- Hangs the front of a wheelchair's seat frame on its base frame.
- Datum: the M8 bolt that joins the two frames; x forward, z up, y outboard.
- Seat rail: a 22 mm steel tube, axis 80 mm above the bolt, rising 4° forward.
- Base frame: an upright lug with a 9 mm hole. Its outboard face is 4 mm inboard of the tube's nearest side; 1 mm of that gap is kept for shims.
- A beam passes below, with its top 28 mm under the bolt.
- Load: 850 N down from the rail, shock included.
- Both frames are weldments, so expect a millimetre of error.
- One on each side of the chair, 20 a year.

The 4 mm gap less the shim leaves exactly 3 mm, so a flat 3 mm plate fits between lug and tube with no bend. Being flat, it serves both sides. It is laser-cut and deburred.

The tube's axis lies 12.5 mm outside the plate's middle. If the plate had to take that offset alone, it would see 850 × 12.5 mm = 10.6 N m. Just above the bolt it is 48 mm wide, so the stress is about 147 MPa. I choose S355 for that, though the seat frame's cross bars will share the moment.

Upward it widens to 80 mm for a long weld along the tube. Its top edge slopes with the rail and ends about 4 mm above the tube's axis, which leaves a corner for the weld. Below the bolt it reaches 18 mm and clears the beam by 10. The 9 mm hole takes up some of the frames' error.

CAD program (FreeCAD, mm):

```python
"""Front bracket, drawn lying flat: x forward, y up (the brief's z), thickness along z; the origin is on the bolt's axis."""

import FreeCAD as App
import Part
from FreeCAD import Vector
from math import sin, tan

ORIGIN = (0, 0)
CLEAR = {3: 3.4, 4: 4.5, 5: 5.5, 6: 6.6, 8: 9, 10: 10.5}
BRACKET_T = 3


def outline(points):
    """A closed face through corners (x, y, size); the third number rounds the corner."""
    cuts = []
    for before, corner, after in zip(points[-1:] + points[:-1], points, points[1:] + points[:1]):
        at, size = Vector(corner[0], corner[1], 0), corner[2]
        a = (Vector(before[0], before[1], 0) - at).normalize()
        b = (Vector(after[0], after[1], 0) - at).normalize()
        half = a.getAngle(b) / 2
        back = size / tan(half)
        cuts.append((at + a * back, at + (a + b).normalize() * (size / sin(half) - size), at + b * back))
    edges = []
    for (start, middle, end), following in zip(cuts, cuts[1:] + cuts[:1]):
        edges.append(Part.Arc(start, middle, end).toShape())
        edges.append(Part.LineSegment(end, following[0]).toShape())
    return Part.Face(Part.Wire(edges))


def pierce(piece, spots, d):
    """Holes right through, square to the plate."""
    for x, y in spots:
        piece = piece.cut(Part.makeCylinder(d / 2, thickness + 2, Vector(x, y, -1)))
    return piece


points = [(-18, -18, 10), (18, -18, 10), (45, 87, 5), (-35, 82, 5)]
thickness = BRACKET_T
holes = [([ORIGIN], CLEAR[8])]

piece = outline(points).extrude(Vector(0, 0, thickness))
for spots, d in holes:
    piece = pierce(piece, spots, d)

result = piece
Part.show(result)
```
